This is the moving part of a gas spring's filling valve, 8,000 a year. Take the valve body's inner end as zero, outward positive. There a 60° seat, 3.2 mm wide, narrows to a 1.5 mm throat that opens into a wider hole at about 4.2 mm. On the gas side is a 4 mm passage with its bottom at −4.85 mm. A spring, 2.6 mm outside, of 0.3 mm wire and 4 mm long when fitted, stands on that bottom and must stay on the part during assembly. A nozzle's pin presses the part inward from +7 mm; it should open by 1 mm and stop there. A 1.2 × 0.8 mm O-ring seals on the seat against 150 bar, with peaks of 480 bar. The part must not drop out of the valve body when that is removed.

The part has to enter from the gas side and then stay in. I give its 1 mm stem a hollow 1.4 mm tip that passes the 1.5 mm throat; once through, the rim is flared to 1.7 mm with a coned punch. Brass C260 takes this cold, and the whole part is turned from bar in one chucking.

The O-ring sits on a 1.3 mm waist between a 2.8 mm head and a 2.1 mm collar. The spring first lays the O-ring on the seat; gas pressure then beds the collar's edge there, metal on metal, so no gap is left behind the ring.

Under the head a 2.08 mm spigot, 0.8 mm long, is gripped by the spring's 2.0 mm end coil. A 1.5 mm tail runs down inside the spring to 1 mm above the passage's bottom. It limits the lift, so the pin cannot crush the spring.

The model, in OpenSCAD:

```openscad
// Poppet. The spring lays its O-ring on the conical seat; the gas then beds the collar there, which leaves no gap behind the ring.

$fn = 96;

BREAK = 0.2;  // the spigot's broken edge
LEAD_ANGLE = 20;  // slope of the flared rim
CARBIDE_POINT = 140;
SEAT_D = 3.2;
SEAT_ANGLE = 60;
POPPET_R = 1.4;
POPPET_H = 0.8;
COLLAR_R = 1.05;
WAIST_R = 0.65;
WAIST_W = 1;
STEM_R = 0.5;
STEM_TOP = 7;  // the nozzle's pin presses it through the valve body's wider hole
BUTTON_R = 0.7;
BUTTON_H = 1;  // on the stem's tip; it passes the throat as turned
CUP_D = 1;
CUP_DEPTH = 0.7;
FLARE = 0.15;  // it is hollow, and its rim is flared wider than the throat, which keeps the poppet in
TAIL_R = 0.75;
LIFT = 1;  // the tail stops on the passage's bottom, which spares button and spring
SPRING_D = 2.6;
SPRING_WIRE = 0.3;
SPRING_L = 4;
SPIGOT_R = SPRING_D / 2 - SPRING_WIRE + 0.04;
SPIGOT_L = 0.8;  // the spring's end coil grips it
LEAD = tan(LEAD_ANGLE);
SEAT_SLOPE = tan(SEAT_ANGLE / 2);
COLLAR_Z = (SEAT_D / 2 - COLLAR_R) / SEAT_SLOPE;
POPPET_Z = COLLAR_Z - WAIST_W - POPPET_H;
TAIL_Z = POPPET_Z - SPRING_L + LIFT;

// Length of a drill's or countersink's point.
function point(d, angle) = d / 2 / tan(angle / 2);

button_z = STEM_TOP - BUTTON_H;
flare_z = STEM_TOP - FLARE / LEAD;
cup_z = STEM_TOP - CUP_DEPTH;
spigot_z = POPPET_Z - SPIGOT_L;

half = [
    [0, TAIL_Z],
    [TAIL_R, TAIL_Z],
    [TAIL_R, spigot_z],
    [SPIGOT_R - BREAK, spigot_z],
    [SPIGOT_R, spigot_z + BREAK],
    [SPIGOT_R, POPPET_Z],
    [POPPET_R, POPPET_Z],
    [POPPET_R, POPPET_Z + POPPET_H],
    [WAIST_R, POPPET_Z + POPPET_H],
    [WAIST_R, COLLAR_Z],
    [COLLAR_R, COLLAR_Z],
    [STEM_R, point(SEAT_D, SEAT_ANGLE) - STEM_R / SEAT_SLOPE],
    [STEM_R, button_z - (BUTTON_R - STEM_R) / SEAT_SLOPE],
    [BUTTON_R, button_z],
    [BUTTON_R, flare_z],
    [BUTTON_R + FLARE, STEM_TOP],
    [CUP_D / 2 + FLARE, STEM_TOP],
    [CUP_D / 2, flare_z],
    [CUP_D / 2, cup_z],
    [0, cup_z - point(CUP_D, CARBIDE_POINT)],
];

rotate_extrude() polygon(half);
```
